Design the see-through blue screw cap that seals a polypropylene sample tube by squeezing a 7.5 × 1 mm silicone O-ring, which must stay in the cap without glue. Heights count up from the stop face on the tube's neck, a ring from Ø11.2 to Ø11.6: the right-hand, single-start neck thread (Ø10.8 × 2 mm, 0.4 mm deep) ends at 4.45 mm, a plain Ø10.0 pilot follows, and the flat rim, Ø8.4 to Ø9.8 round a bore of Ø8.1, lies at 5.35 mm; when shut, the cap's mouth is at 0.05 mm and the ring is squeezed to 0.75 mm. Gloved fingers close it at up to 100 N·mm and sometimes force it to 150, it holds 1 bar between −80 °C and a hot block, is autoclaved loose at 121 °C, and has neighbours at 13.5 mm pitch; 20 million are needed a year.

The squeeze fixes the depth: 5.35 + 0.75 − 0.05 = 6.05 mm from mouth to ceiling. A plain lip, Ø7.8 × 1.5 mm with a tapered nose, stretches the ring 4% and so holds it.

Medical polypropylene bears the autoclave and shrinks with the neck in the cold. The cap is injection moulded on a core that unscrews, so the ring's channel is Ø10.2, no wider than the thread's crests, and the lip has no undercut. The thread zone is plain at Ø11.0, with the helix called out.

A skirt of about 0.8 mm and 48 ribs, 0.2 mm proud, make Ø13.0, which leaves 0.5 mm between centred neighbours. The ribs grip the glove. Their lower ends, below a parting line 1.5 mm above the mouth, also let a ring in the mould hold the cap while the core turns. The outside drafts 1° both ways from that line.

The roof is 0.85 mm thick, with a 0.15 mm dimple round the gate's scar.

CAD program (CadQuery, mm):

```python
"""Cap, heights from its mouth, which is 0.05 above the stop face on the neck when shut.

TUBE_L, FLANGE_Z, FLANGE_TOP, STOP_Z and SHUT_Z are heights from the tube's tip.
"""

from math import radians, tan
import cadquery as cq

TUBE_L = 44.0
FLANGE_Z = 37.2
FLANGE_H = 1.3
STEP_H = 0.15
LEAD_L, LEAD_W = 0.5, 0.1  # lead-in at the mouths of tube and cap
THREAD_D = 11.0
THREAD_DEPTH = 0.4
GLAND = 0.75  # between rim and ceiling
RESERVE = 0.05  # the cap shuts on the ring, with its skirt this far above the step
CAP_D, CAP_H = 13.0, 6.9
CROWN_R, CHAMFER = 1.1, 0.7
CAP_DRAFT, PARTING = 1.0, 1.5  # degrees, both ways from the height at which the mould parts
RIBS, RIB_R, RIB_H, RIB_TOP, RIB_END_R = 48, 0.3, 0.2, 5.8, 0.2
LIP_D, LIP_L, LIP_WALL = 7.8, 1.5, 0.6  # a plain seat for the ring; short, so that it leaves no deep slit in the bore
NOSE_L, NOSE_W, NOSE_R = 0.5, 0.25, 0.15  # leads the ring on
CHANNEL_H, CEILING_R = 1.0, 0.2
DIMPLE_D, DIMPLE_H = 2.4, 0.15  # round the gate's scar
FLANGE_TOP = FLANGE_Z + FLANGE_H
STOP_Z = FLANGE_TOP + STEP_H
SHUT_Z = STOP_Z + RESERVE
CEILING = TUBE_L + GLAND - SHUT_Z
CHANNEL_D = THREAD_D - 2 * THREAD_DEPTH  # no wider than the thread's crests, so that the core unscrews
CHANNEL_Z = CEILING - CHANNEL_H


def corners(height):
    """Selects the corners of a half section that lie at this height, off the axis."""
    return cq.selectors.BoxSelector((0.01, height - 0.001, -1), (CAP_D, height + 0.001, 1))


def drafted(radius, height):
    """The half section of a post that is widest at the cap's parting."""
    lean = tan(radians(CAP_DRAFT))
    return [(0, 0), (radius - PARTING * lean, 0), (radius, PARTING), (radius - (height - PARTING) * lean, height), (0, height), (0, 0)]


thread_r, channel_r, lip_r, lip_end = THREAD_D / 2, CHANNEL_D / 2, LIP_D / 2, CEILING - LIP_L

profile = cq.Sketch().polygon(drafted(RIB_R, RIB_TOP)).vertices(corners(RIB_TOP)).fillet(RIB_END_R).reset()
rib = cq.Workplane("XZ").placeSketch(profile).revolve().val()
ribs = cq.Workplane("XY").polarArray(CAP_D / 2 - RIB_R, 0, 360, RIBS).eachpoint(lambda loc: rib.moved(loc))

outside = cq.Sketch().polygon(drafted(CAP_D / 2 - RIB_H, CAP_H)).vertices(corners(CAP_H)).fillet(CROWN_R).reset()
cap = cq.Workplane("XZ").placeSketch(outside).revolve().union(ribs)

# chamfer through skirt and ribs
cap = cap.cut(cq.Workplane("XZ").moveTo(CAP_D / 2 + CHAMFER, -CHAMFER).polygon(4, 6 * CHAMFER).revolve())

inside = (
    cq.Sketch()
    .polygon([
        (0, 0), (thread_r + LEAD_W, 0), (thread_r, LEAD_L), (thread_r, CHANNEL_Z - THREAD_DEPTH),  # mouth and thread
        (channel_r, CHANNEL_Z), (channel_r, CEILING), (lip_r, CEILING),  # the thread's run-out, and the ring's channel
        (lip_r, lip_end + NOSE_L), (lip_r - NOSE_W, lip_end), (lip_r - LIP_WALL, lip_end),  # lip
        (lip_r - LIP_WALL - LIP_L * tan(radians(CAP_DRAFT)), CEILING), (0, CEILING), (0, 0),
    ])
    .vertices(corners(lip_end) + corners(lip_end + NOSE_L))
    .fillet(NOSE_R)
    .reset()
    .vertices(corners(CEILING))
    .fillet(CEILING_R)
    .reset()
)
cap = cap.cut(cq.Workplane("XZ").placeSketch(inside).revolve())

dimple = cq.Solid.makeCone(DIMPLE_D / 2 - DIMPLE_H, DIMPLE_D / 2, DIMPLE_H, pnt=cq.Vector(0, 0, CAP_H - DIMPLE_H))
result = cap.cut(cq.Workplane(obj=dimple))
```
